This part joins a ball nut to the hollow rod of an electric cylinder, carries 60 kN either way and passes 106 N m to a fixed strip, 16 mm wide, whose inner face lies 48.5 mm from the axis. The rod screws in at the front with M72x2, 22 mm long, behind an 80 mm shoulder; the nut enters from the rear with a 75 mm body, 77 mm long, and eight M10 screws on a 93 mm circle, at 15 and 45° either side of the two directions square to the strip. It slides 50 mm in a 125 mm aluminium bore on guide tape, 2.5 x 14.8 mm. Two 10 x 3 mm magnets must pass under switches in the barrel, 30 mm either side of the middle of the face a quarter turn anticlockwise from the strip, seen from the rear, and the nut's grease hole, 45 mm from the front, must be reached from the opposite side; 200 a year.

Rod thread and nut body follow one another, and that sets the length: 31 mm for the rod's seat and thread, then 80 mm for the 77 mm nut. Thick C45 tube saves most of the boring. All diameters are turned, so nut and rod share one axis.

The outside is 123.6 mm, 0.7 mm clear of the bore all round, so only the tape in two 120 mm grooves touches aluminium. The strip's slot is 16.1 mm wide and reaches down to 47 mm from the axis, 1.5 mm below the strip, and leaves 9.5 mm of wall over the nut. It runs the full length, which spreads the side force of 106 / 0.055 = 1,900 N.

A ring groove round the nut links its grease hole to a nipple sunk in the skin, whichever way round the nut is bolted. Two drilled pockets of 14 mm hold the magnets in non-magnetic cups. A 3 mm hole lets the hollow rod breathe into the slot, and a radial M8 set screw locks the rod.

The part in build123d (millimetres):

```python
"""Piston."""

from math import cos, hypot, radians, sin, tan
from build123d import *

LEAD_IN = 1
FIT = 0.06
PITCH = {3: 0.5, 4: 0.7, 5: 0.8, 6: 1, 8: 1.25, 10: 1.5, 12: 1.75, 16: 2}
TAP_DRILL = {3: 2.5, 4: 3.3, 5: 4.2, 6: 5, 8: 6.8, 10: 8.5, 12: 10.2, 16: 14}
DRILL_POINT, JIG_POINT = 140, 118
STUD_L = 70
COLLAR_H = 20
ROD_D, ROD_OUT = 80, 18
ROD_L, ROD_BORE = 163, 56
ROD_THREAD, ROD_THREAD_L, ROD_SEAT = 72, 26, 6
FLANGE_H = 40
PILOT_H = 7
BARREL_L, BORE = 212, 125
KEY_W = 16
KEY_PLAY = 0.1
PISTON_D, PISTON_L, KEY_SLOT_X = 123.6, 111, 47
BAND_ROOT = 120
BAND_EDGE = 5
BAND_GROOVE = 15
ROD_LOCK = 8
ROD_LOCK_Z = 27
ROD_VENT, ROD_VENT_Z = 3, 33
MAGNET_Z = 45
MAGNET_ANGLE = 28
CUP_D = 14
CUP_SEAT = 55
NIPPLE = 6
NIPPLE_POCKET = 12
NIPPLE_SEAT = 57
GREASE_WAY = 3
FEED_D, FEED_W = 78, 4  # a ring groove meets the nut's grease hole whichever way round the nut is bolted
NUT_D = 75
NUT_CIRCLE, NUT_SCREW, NUT_ANGLES = 93, 10, (45, 75, 105, 135, 225, 255, 285, 315)
HOME = 5
Z_TIP = 0
Z_ROD = Z_TIP + STUD_L + COLLAR_H
Z_FLANGE = Z_ROD + ROD_OUT + PILOT_H
Z_BARREL = Z_FLANGE + FLANGE_H
Z_PISTON = Z_ROD + ROD_L - ROD_THREAD_L - ROD_SEAT
Z_PLUG = Z_BARREL + BARREL_L / 2
NIPPLE_Z = Z_PLUG + HOME - Z_PISTON  # under the grease plug in the barrel when the piston stands at home, 5 mm out; it feeds the nut between its front wiper and its first turn of balls


def on_circle(d, angles):
    return [(d / 2 * cos(radians(a)), d / 2 * sin(radians(a))) for a in angles]


NUT_HOLES = on_circle(NUT_CIRCLE, NUT_ANGLES)
MAGNET_ANGLES = (90 - MAGNET_ANGLE, 90 + MAGNET_ANGLE)
BAND_ZS = (BAND_EDGE + BAND_GROOVE / 2, PISTON_L - BAND_EDGE - BAND_GROOVE / 2)
NUT_TAP = 21
FITTING_TAP = 8


def broken(points):
    """The corners (diameter, z) of a turned outline; a third number chamfers that corner."""
    out = []
    for k, (d, z, *size) in enumerate(points):
        for other in (points[k - 1], points[(k + 1) % len(points)]) if size else ():
            share = size[0] / hypot((other[0] - d) / 2, other[1] - z)
            out.append((d + (other[0] - d) * share, z + (other[1] - z) * share))
        if not size:
            out.append((d, z))
    return out


def half_section(*points):
    """The sketch that is revolved about Z, from corners (diameter, z)."""
    with BuildSketch(Plane.XZ) as sketch:
        with BuildLine():
            Polyline([(d / 2, z) for d, z in broken(points)], close=True)
        make_face()
    return sketch.sketch


def ring_section(bore, outside, z0, z1, edge=0):
    """A plain ring's half section, with all four edges chamfered by edge."""
    size = (edge,) if edge else ()
    return half_section((bore, z0, *size), (outside, z0, *size), (outside, z1, *size), (bore, z1, *size))


def top(z):
    return Plane.XY.offset(z)


def radial(angle, r, z):
    """A face that looks outward at that angle; its y runs along Z."""
    c, s = cos(radians(angle)), sin(radians(angle))
    return Plane((r * c, r * s, z), x_dir=(-s, c, 0), z_dir=(c, s, 0))


def point_of(d, angle=DRILL_POINT):
    """Height of a drill's point."""
    return d / 2 / tan(radians(angle / 2))


def drill_depth(size, depth):
    """A blind tapped hole is drilled three pitches deeper than its thread."""
    return depth + 3 * PITCH[size]


def cut_holes(face, places, section):
    """Cuts a hole of that half section into the face at each place."""
    with BuildPart(mode=Mode.PRIVATE) as tool:
        revolve(section, Axis.Z)
    with Locations(face), Locations(*places):
        add(tool.part, mode=Mode.SUBTRACT)


def plain_holes(face, places, d, depth):
    cut_holes(face, places, half_section((0, 0), (d, 0), (d, -depth), (0, -depth)))


def drilled_holes(face, places, d, depth, angle=DRILL_POINT):
    cut_holes(face, places, half_section((0, 0), (d, 0), (d, -depth), (0, -depth - point_of(d, angle))))


def tapped_holes(face, places, size, depth):
    core, deep = TAP_DRILL[size], drill_depth(size, depth)
    cut_holes(face, places, half_section((0, 0), (size, 0), (size, -depth), (core, -depth), (core, -deep), (0, -deep - point_of(core))))


HERE = [(0, 0)]
PISTON_OUTSIDE = [(PISTON_D, 0, LEAD_IN), (PISTON_D, PISTON_L, LEAD_IN)]
PISTON_INSIDE = [
    (ROD_D + FIT, 0, LEAD_IN), (ROD_D + FIT, ROD_SEAT), (ROD_THREAD, ROD_SEAT), (ROD_THREAD, ROD_SEAT + ROD_THREAD_L - 1),
    (NUT_D, ROD_SEAT + ROD_THREAD_L - 1), (NUT_D, PISTON_L, LEAD_IN)]

skin = PISTON_D / 2
with BuildPart() as part:
    revolve(half_section(*PISTON_OUTSIDE, *reversed(PISTON_INSIDE)), Axis.Z)
    for z in BAND_ZS:
        revolve(ring_section(BAND_ROOT, BORE, z - BAND_GROOVE / 2, z + BAND_GROOVE / 2), Axis.Z, mode=Mode.SUBTRACT)
    with Locations((KEY_SLOT_X, 0, 0)):
        Box(KEY_W, KEY_W + KEY_PLAY, PISTON_L, align=(Align.MIN, Align.CENTER, Align.MIN), mode=Mode.SUBTRACT)
    tapped_holes(top(PISTON_L), NUT_HOLES, NUT_SCREW, NUT_TAP)
    # the hollow rod breathes into the key slot
    plain_holes(radial(0, KEY_SLOT_X, ROD_VENT_Z), HERE, ROD_VENT, KEY_SLOT_X - ROD_BORE / 2)
    # set screw on the rod's thread
    plain_holes(radial(180, skin, ROD_LOCK_Z), HERE, ROD_LOCK, skin - ROD_BORE / 2)
    # grease nipple in its pocket, open to the ring groove round the nut
    revolve(ring_section(ROD_BORE, FEED_D, NIPPLE_Z - FEED_W / 2, NIPPLE_Z + FEED_W / 2), Axis.Z, mode=Mode.SUBTRACT)
    plain_holes(radial(-90, skin, NIPPLE_Z), HERE, NIPPLE_POCKET, skin - NIPPLE_SEAT)
    tapped_holes(radial(-90, NIPPLE_SEAT, NIPPLE_Z), HERE, NIPPLE, FITTING_TAP)
    plain_holes(radial(-90, NIPPLE_SEAT, NIPPLE_Z), HERE, GREASE_WAY, NIPPLE_SEAT - ROD_BORE / 2)
    for angle in MAGNET_ANGLES:
        drilled_holes(radial(angle, skin, MAGNET_Z), HERE, CUP_D, skin - CUP_SEAT, JIG_POINT)

result = part.part
```
